In a drone's gimbal, a worm servo tilts the load about a cross axis. Your part hangs the servo from a beam above. With the tilt axis as datum, the beam's underside is 15 mm up, 32 mm wide, and has 3.4 mm holes 12.5 mm fore and aft. Its M3 screws reach 5 mm below that face. The beam ends flush with the servo's mounting face, 3.5 mm from the holes' centres.

The servo's round face is 31 mm across, with a 16 mm pilot 2 mm high. Its three M3 threads, 7 mm deep, are 12 mm from the axis: fore, aft and below. On the part's other side a 19 mm shaft turns, 2.5 mm from its face. The servo's peak torque is 6 N m, and a hard landing adds about 30 N. Outdoor use; 60 a year.

The torque tries to rock the part against the beam, so its top edge is as wide as the beam, 32 mm, with two M3 threads 25 mm apart. At 6 N m one of them is pulled with 240 N. The threads are 6 mm deep, 1 mm more than the screws need.

Below, the outline ends in a 16 mm radius round the axis, which just covers the servo's face. The 16.04 mm bore centres the servo on its pilot. About 2.3 mm of metal stands each side of the three servo holes.

A thickness of 7 mm leaves 2 mm each side of the edge threads. Low button heads, 1.65 mm high, pass the turning shaft with 0.85 mm to spare.

It is milled from 6061-T6, outline and bore in one set-up, with the edge threads made in a jig.

The model, in OpenSCAD:

```openscad
/* Motor arm. The origin lies on the tilt axis, in the servo's mounting face. X points forward, Y up and Z along the axis to the shaft,
so DOWN and AFT below are the model's -Z and -Y, not the drone's down and aft. */

$fn = 96;

SIDES = [-1, 1];
M3 = 3;
M3_PITCH = 0.5;
M3_CLEAR = 3.4;
WORM_PILOT = 16;
PILOT_PLAY = 0.04;
TILT_DROP = 25;
YOKE_W = 32;
YOKE_UNDER = 10;
YOKE_T = 7;
YOKE_BOLT = 12.5;
YOKE_THREAD = 6;
WORM_BOLTS = [[-12, 0], [12, 0], [0, -12]];
DOWN = [180, 0, 0];
AFT = [90, 0, 0];
CHEEK_H = TILT_DROP - YOKE_UNDER;
eps = 0.01;

module bore(at, along, d, depth) {
    translate(at)
        rotate(along)
            translate([0, 0, -eps])
                cylinder(d = d, h = depth + eps);
}

module through(points, d, thick) {
    for (p = points)
        bore([p[0], p[1], thick], DOWN, d, thick + eps);
}

module blind_thread(at, along, d, pitch, depth) {
    bore(at, along, d, depth);
    bore(at, along, d - pitch, depth + 3 * pitch);
}

module yoke_arm_holes() {
    for (s = SIDES)
        blind_thread([s * YOKE_BOLT, CHEEK_H, YOKE_T / 2], AFT, M3, M3_PITCH, YOKE_THREAD);
}

module yoke_arm_plan() {
    intersection() {
        circle(d = YOKE_W);
        translate([-YOKE_W / 2, -YOKE_W / 2])
            square([YOKE_W, YOKE_W / 2 + CHEEK_H]);
    }
    translate([-YOKE_W / 2, 0])
        square([YOKE_W, CHEEK_H]);
}

difference() {
    linear_extrude(YOKE_T)
        yoke_arm_plan();
    through([[0, 0]], WORM_PILOT + PILOT_PLAY, YOKE_T);
    through(WORM_BOLTS, M3_CLEAR, YOKE_T);
    yoke_arm_holes();
}
```
